A folding propeller blade swings on this pivot. In flight the pivot holds the blade against its own pull. Heights are from the underside of the hub's arm.

- Hub: recess 12 mm across up to 1.5 mm, then an 8.00 mm hole up to 6 mm.
- Blade root with two washers: from 6 to 16.2 mm, eye 8.05 mm.
- Cover plate: from 16.2 to 20.2 mm, with an 8.00 mm seat 2.5 mm deep in its underside and a 5.5 mm hole above it.
- An M5 screw from above keeps the plate down.
- Pull: 2.2 kN sideways at 4,200 rpm.
- The blade must fold freely by hand; the pivot itself must not turn or climb out.
- Wet with spray. 4,000 a year.

The pull of 2.2 kN should be shared by hub and plate, so the bush reaches into both and works in double shear. At the plate the M5 thread leaves about 30 mm² of steel, and half the pull gives 36 MPa there; bending across the 10.2 mm gap gives about 80. Stainless 303 carries that easily, turns well and needs no coating in the spray.

The lower part is 8.04 mm and is pressed into the hub. A flange of 11.5 x 1.5 mm sits in the recess and stops the bush from being drawn up through it. Above the hub it is 7.98 mm, which lets the blade swing and the plate slip on. The top ends at 18.7 mm, at the bottom of the plate's seat, so the screw clamps the plate on the bush and not on the blade. Its thread is 12 mm deep.

The part in build123d (millimetres):

```python
"""Pivot bush. The underside of the hub's arm lies at z = 1, so heights here are 1 mm more than from that face. The screw in its top only keeps the hub's plate down."""

from build123d import *

DOWN = (Align.CENTER, Align.CENTER, Align.MAX)
PITCH = {2.5: 0.45, 3: 0.5, 4: 0.7, 5: 0.8, 6: 1, 8: 1}  # ISO metric, M8 fine


def turned(profile):
    """A solid of revolution about z, from (radius, height) points."""
    with BuildPart() as part:
        with BuildSketch(Plane.XZ):
            with BuildLine():
                Polyline(*profile, close=True)
            make_face()
        revolve(axis=Axis.Z)
    return part.part


def bore(d, depth):
    """A plain hole down from each of the current locations."""
    Cylinder(d / 2, depth, align=DOWN, mode=Mode.SUBTRACT)


def tapped(d, depth):
    """A blind thread down from each of the current locations, drilled two pitches deeper."""
    bore(d, depth)
    bore(d - PITCH[d], depth + 2 * PITCH[d])


EDGE = 0.5  # lead-in chamfers
HUB_PAD = 1
HUB_T = 6
ROOT_T = 8
BUSH_D = 8
WASHER_T = 1
BUSH_FLANGE_D, BUSH_FLANGE_T, BUSH_SEAT, BUSH_THREAD, BUSH_FIT = 11.5, 1.5, 2.5, 12, 0.02  # pressed into the hub and fitted in its plate, it takes the blade's pull in double shear
ROOT_PLAY = 0.2
HUB_SHELF, HUB_GAP = HUB_PAD + HUB_T, ROOT_T + 2 * WASHER_T + ROOT_PLAY
HUB_H = HUB_SHELF + HUB_GAP
BUSH_TOP = HUB_H + BUSH_SEAT
BUSH_OUTSIDE = [(BUSH_D / 2 - 0.3, BUSH_TOP), ((BUSH_D - BUSH_FIT) / 2, BUSH_TOP - 0.3), ((BUSH_D - BUSH_FIT) / 2, HUB_SHELF + EDGE), (BUSH_D / 2 + BUSH_FIT, HUB_SHELF),
                (BUSH_D / 2 + BUSH_FIT, HUB_PAD + BUSH_FLANGE_T), (BUSH_FLANGE_D / 2, HUB_PAD + BUSH_FLANGE_T), (BUSH_FLANGE_D / 2, HUB_PAD)]

with BuildPart() as part:
    add(turned([(0, BUSH_TOP), *BUSH_OUTSIDE, (0, HUB_PAD)]))
    with Locations((0, 0, BUSH_TOP)):
        tapped(5, BUSH_THREAD)

result = part.part
```
